We need the can that holds a frameless motor behind a strain wave gear, in the shoulder of an airborne arm. Zero is the gear ring's rear face, which the can clamps.

Twelve M3 screws on a 62 mm circle, first at 15 degrees, go through the can into the gear's body, whose 70 mm bore runs on to 2.2. The flexing gear cup ends at 0 and is 50.4 mm across. The gear's 20.9 mm input hub reaches 4.7. A 12 x 21 x 5 bearing sits at 7.2 to 12.2. The stator, 50 mm across, is at 17.2 to 37.2, with coils 4 mm longer each way and 47 mm across. A 50 mm end shield plugs in from 42.2 to 48.2, held by three radial M3 screws at 45.2, 120 degrees apart. A cover with a 55.3 mm bore slides over the outside. Motor torque peaks at 1 N m. Five a year.

The air gap depends on the bearing and stator being in line. Both seats open toward the rear, so one chucking cuts them together, and a turned 6061 can is the natural form. It also carries the motor's heat away.

From the rear the bore is 50.05 mm for stator and shield, which leaves the stator a thin film of retaining compound. It steps to 48 round the front coils, then to the 21 mm bearing seat. A lip of 18.5 mm bore stops the bearing, and a 23 mm hole clears the gear's hub by 1 mm.

The flange is 69.96 mm across to centre in the gear's bore, and 3.2 mm thick. A recess 52 mm wide and 0.8 mm deep in its face keeps it off the flexing cup. Behind it the can is 55 mm outside, so the cover slides on, with a 2.5 mm wall. Three 3.4 mm holes there pass the shield's screws.

The model, in CadQuery:

```python
"""Shoulder motor housing. z rises toward the rear; the brief's zero, the gear ring's rear face, is at z = 45.8."""

import cadquery as cq

CLEAR = {2.5: 2.9, 3: 3.4, 4: 4.5, 5: 5.5, 6: 6.6}
LEAD_IN = 0.3
SPLINE_PCD = 62
MOTOR_FLANGE_Z = 49
FRONT_BEARING_Z = 53
STATOR_Z = 63
SHOULDER_STACK = 6  # the shoulder's motor is so much longer than those of the arm's base and elbow
SHIELD_SCREW_Z = 85
COVER_D = 59
END = 88 + SHOULDER_STACK
SHOULDER_MOTOR_HOUSING = (
    [(69.96, 45.8, MOTOR_FLANGE_Z), (55, MOTOR_FLANGE_Z, END)],
    [(52, 45.8, 46.6), (23, 46.6, 51.5), (18.5, 51.5, FRONT_BEARING_Z), (21, FRONT_BEARING_Z, 58), (48, 58, STATOR_Z), (50.05, STATOR_Z, END)],
)


def step_line(rows, sense):
    """(radius, z) along a stepped shaft (sense 1) or bore (-1), with a lead-in on each edge that an end of the piece looks onto."""
    points, sizes = [], [sense * row[0] for row in rows]
    for k, (d, low, high) in enumerate(rows):
        r = d / 2
        points += [(r - sense * LEAD_IN, low), (r, low + LEAD_IN)] if all(s < sizes[k] for s in sizes[:k]) else [(r, low)]
        points += [(r, high - LEAD_IN), (r - sense * LEAD_IN, high)] if all(s < sizes[k] for s in sizes[k + 1:]) else [(r, high)]
    return points


outside, inside = SHOULDER_MOTOR_HOUSING

housing = (
    cq.Workplane("XZ")
    .polyline([*step_line(outside, 1), *step_line(inside, -1)[::-1]])
    .close()
    .revolve(360, (0, 0), (0, 1))
)

flange_holes = (
    cq.Workplane("XY", origin=(0, 0, 40))
    .polarArray(SPLINE_PCD / 2, 15, 360, 12)
    .circle(CLEAR[3] / 2)
    .extrude(20)
)
housing = housing.cut(flange_holes)

shield_hole = (
    cq.Workplane("YZ", origin=(COVER_D / 2, 0, SHIELD_SCREW_Z + SHOULDER_STACK))
    .circle(CLEAR[3] / 2)
    .extrude(-6)
)
for angle in (0, 120, 240):
    housing = housing.cut(shield_hole.rotate((0, 0, 0), (0, 0, 1), angle))

result = housing
```
